Cap the end of a dummy antenna feed and give it somewhere to hang a test weight.

The feed is an aluminium tube, 45.96 mm outside and 36 mm inside. Measured along its axis from the pivot behind it, the tube's end is at 160 mm. The test weight, 0.5 kg, bolts to the centre of your front face with an M6 screw, and that face belongs at 168 mm.

The cap goes on last, because a long key has to pass down the tube before it. It must come off again for the same reason. The feed tilts up to 50° in any direction, and every gram out here loads the drives, so keep it under 200 g. It is used indoors and handled by students. One per rig, 5 a year.

Mass at the tip decides the material. In 6061 this shape weighs about 140 g; in steel it would be about 410 g.

It is turned from bar as a cup. A 46 mm bore, 28 mm deep, slides over the tube and stops on its end, which fixes the front face at 168 mm. The end wall left over is 8 mm thick, and the M6 thread runs right through it. That is more than one diameter of thread, ample for 5 N.

Two M4 set screws at 155 mm, a quarter turn apart, press the cup against the far side of the tube. They take out the 0.04 mm of play and release with a hex key. The cup's wall is 7.5 mm, which gives them a full thread.

Outside it is 61 mm across, with a taper at the rear and a 5.5 mm bevel in front, so no sharp edge meets a hand. It is anodised.

The model, in build123d:

```python
"""Feed head. The M6 hole in its end takes the payload."""

import math
from build123d import *

LEAD_IN = 0.4
FEED_D = 46
FEED_END = 160
HEAD_D = 61
HEAD_START = 132
HEAD_END = 168
HEAD_BEVEL = 5.5
HEAD_SCREW_X = 155
PAYLOAD_TAP_D = 6
DOWN = (Align.CENTER, Align.CENTER, Align.MAX)
TO_MINUS_X = Rot(0, -90, 0)


def outline(points, plane=Plane.XY):
    """A closed sketch through points (u, v). A third number reaches the point on an arc of that radius, positive if clockwise."""
    with BuildSketch(plane) as sketch:
        with BuildLine():
            for a, b in zip(points, [*points[1:], points[0]]):
                if len(b) == 3:
                    RadiusArc(a[:2], b[:2], b[2])
                elif math.dist(a[:2], b) > 1e-6:
                    Line(a[:2], b)
        make_face()
    return sketch.sketch


def drilled(d, depth, lead_in=0.0):
    """A hole down from each current location."""
    Cylinder(d / 2, depth, align=DOWN, mode=Mode.SUBTRACT)
    if lead_in:
        Cone(d / 2, d / 2 + lead_in, lead_in, align=DOWN, mode=Mode.SUBTRACT)


HEAD_OUTSIDE = [(HEAD_START, FEED_D / 2 + 1.5), (HEAD_START + 6, HEAD_D / 2), (HEAD_END - HEAD_BEVEL, HEAD_D / 2), (HEAD_END, HEAD_D / 2 - HEAD_BEVEL)]
HEAD_SCREWS = [Rot(side, 0, 0) * Pos(HEAD_SCREW_X, 0, HEAD_D / 2) for side in (0, -90)]

with BuildPart() as head:
    revolve(outline([(HEAD_START, 0), *HEAD_OUTSIDE, (HEAD_END, 0)]), Axis.X)
    with Locations(Pos(HEAD_START, 0, 0) * TO_MINUS_X):
        drilled(FEED_D, FEED_END - HEAD_START, LEAD_IN)
        drilled(PAYLOAD_TAP_D, HEAD_END - HEAD_START)
    with Locations(*HEAD_SCREWS):
        drilled(4, HEAD_D / 4)

result = head.part
```
